This weight bench's backbone joins the rear frame to the front post, and the seat's carriage slides along it. Distances run along its axis from the rear frame's vertical plate.

- It rises 12 degrees toward the front. The front post's vertical face is 1,019.5 mm ahead of the plate, measured level.
- The carriage's guides have a 45.8 mm square bore.
- A 10 mm pin on the user's right locks the carriage with its centre at 357, 407, 457, 527, 597 or 665 mm. The pin may sit 0.8 mm off the centreline.
- The carriage is 396 mm long. An M10 bolt with a 16 mm head must stop it 0.8 mm past the last place.
- M10 bolts hold the front at 963 and 1,013 mm, and a hinge is welded on top at 25 mm.
- Loads: 2,700 N down, and 4.8 kN along the beam at the pin.
- Indoor use; 20,000 a year.

The guides call for a 45 mm square tube, so the wall and the steel are what I can choose.

The pin settles both. On a 3 mm wall it bears 4,800 / (10 x 3) = 160 MPa. A 2 mm wall would see 240 MPa, beyond the yield of S235. I take 3 mm in S355, which keeps a factor of two against jolts. With the whole load at mid-span, bending is about 100 MPa.

The tube is sawn, with its rear end mitred 12 degrees to sit flat on the plate for welding. It ends at 1,033 mm, just short of the post.

The six lock holes pierce only the right wall, on the centreline, where bending is least. They are 12 mm, so the pin enters even when it sits 0.8 mm off. The stop bolt's hole is at 665 + 198 + 8 + 0.8 = 871.8 mm. The front bolts have 11 mm holes through both walls. The beam is powder coated after welding.

The model, in CadQuery:

```python
"""Beam."""

import math

import cadquery as cq

tube_r = 3  # least corner radius of welded box tube
beam_box = (45, 45, 3)
m10_hole = 10.5
frame_hole = 11
cap_t = 3
beam_slope = 12
beam_len = 1033
slider_s = 457
slider_len = 390
index_holes = (-100, -50, 0, 70, 140, 208)  # the carriage's places, from slider_s
index_d = 12  # lets the pin in while the carriage's weight takes up the play of its guides
overrun, stop_head = 0.8, 16  # with the pin still over the last place's hole, the carriage meets the head of a bolt through the beam
saddle_s, saddle_bolts = 1013, (-50, 0)
stop_s = slider_s + index_holes[-1] + overrun + slider_len / 2 + cap_t + stop_head / 2


def corner_r(wall):
    return max(tube_r, 1.5 * wall)


def tube(size, start, end):
    """A length of box tube along x."""
    w, h, wall = size
    plane = cq.Workplane("YZ", origin=(start, 0, 0))
    outer = plane.rect(w, h).extrude(end - start).edges("|X").fillet(corner_r(wall))
    bore = (
        plane.rect(w - 2 * wall, h - 2 * wall)
        .extrude(end - start)
        .edges("|X")
        .fillet(corner_r(wall) - wall)
    )
    return outer.cut(bore)


def holes(points, d, both=True):
    """Pins to cut across the beam, to both sides of its middle or towards -y only."""
    return cq.Workplane("XZ").pushPoints(points).circle(d / 2).extrude(100, both=both)


# the sloping lower end
h = beam_box[1]
run = h * math.tan(math.radians(beam_slope))
end_cut = (
    cq.Workplane("XZ")
    .polyline([(-run, -h), (run, h), (-20, h), (-20, -h)])
    .close()
    .extrude(beam_box[0], both=True)
)

result = (
    tube(beam_box, -10, beam_len)
    .cut(end_cut)
    .cut(holes([(slider_s + s, 0) for s in index_holes], index_d, both=False))
    .cut(holes([(saddle_s + s, 0) for s in saddle_bolts], frame_hole))
    .cut(holes([(stop_s, 0)], m10_hole))
)
```
